The thin metal cover of a wire feeder needs holding along its lower edge, between the end panels. Looking along the feeder, the cover's side rises outward from the floor plate at 65° to the horizontal. Take the line where that slope meets the plate as the datum.

- The floor plate has a 5.5 mm hole 9 mm inside the datum, for an M5 screw from below that reaches 17 mm into the part.
- The cover has a 4.5 mm hole 22 mm up the slope, for an M4 screw that reaches about 10 mm in.
- The cover's edge ends 7 mm up the slope and must stay electrically insulated from the plate, since live welding parts lie inside.

Someone may pull on the cover with 150 N at each support. Cables and hoses fill the space behind. We need two per feeder, 800 a year.

The part joins two metal sheets that must not touch electrically, so it has to be an insulator that also holds threads. Acetal does both. A metal bracket would need insulating bushes at every screw.

I cut it by laser from 10 mm plate and drill and tap the two holes in its edges. With 10 mm the M5 hole has 2.5 mm of plastic on either side.

The foot is 17 mm long, with the M5 thread near its middle and 19 mm deep. The outer edge follows the cover's slope for 40 mm, and the M4 thread goes in square to it, 12 mm deep, so the screw head lies flat on the sheet. The inner edge stands upright and ends in a rounded corner, which leaves the space behind to the hoses. The two threads end clear of each other inside the part.

CAD program (CadQuery, mm):

```python
"""Feeder rib. x runs along the feeder, y outward and z up; the line where the cover's slope meets the floor plate is at y = 60, z = 310."""

import math
import cadquery as cq

PITCH = {3: 0.5, 4: 0.7, 5: 0.8, 6: 1, 8: 1.25, 10: 1.5, 12: 1.75, 16: 2}
PAD_Z = 302
FEEDER_FLOOR = PAD_Z + 8
FEEDER_CREASE = 443
FEEDER_HALF = 122
FEEDER_FOOT = 60
PANEL_T = 10


def polar(radius, angle, centre=(0, 0)):
    return (centre[0] + radius * math.cos(math.radians(angle)), centre[1] + radius * math.sin(math.radians(angle)))


def tapped(plane, d, depth, above=0.5, point=140):
    """A tapped hole that goes in against the plane's normal, with the drill's point beyond the depth."""
    r = d / 2
    drill_r, drill_depth = (d - PITCH[d]) / 2, depth + 2 * PITCH[d]
    tip = drill_depth + drill_r / math.tan(math.radians(point / 2))
    tool = (
        cq.Workplane("XZ")
        .polyline([(0, above), (0, -tip), (drill_r, -drill_depth), (drill_r, -depth), (r, -depth), (r, above)])
        .close()
        .revolve(360, (0, 0, 0), (0, 1, 0))
    )
    return cq.Workplane(obj=tool.val().moved(plane.location))


FEEDER_CORNER = (FEEDER_FOOT, FEEDER_FLOOR)
FEEDER_SLANT = math.degrees(math.atan2(FEEDER_CREASE - FEEDER_FLOOR, FEEDER_HALF - FEEDER_FOOT))
RIB_Y = 51

top = polar(40, FEEDER_SLANT, FEEDER_CORNER)
rib = (
    cq.Workplane("YZ")
    .polyline([(RIB_Y - 8, FEEDER_FLOOR), FEEDER_CORNER, top, (RIB_Y - 8, top[1])])
    .close()
    .extrude(PANEL_T)
    .edges("|X")
    .edges(">Z and <Y")
    .fillet(8)
)

# floor screw
floor_plane = cq.Plane(origin=(PANEL_T / 2, RIB_Y, FEEDER_FLOOR), xDir=(1, 0, 0), normal=(0, 0, -1))
rib = rib.cut(tapped(floor_plane, 5, 19))

# skin screws
skin_plane = cq.Plane(
    origin=(PANEL_T / 2, *polar(22, FEEDER_SLANT, FEEDER_CORNER)),
    xDir=(1, 0, 0),
    normal=(0, *polar(1, FEEDER_SLANT - 90)),
)
rib = rib.cut(tapped(skin_plane, 4, 12))

result = rib
```
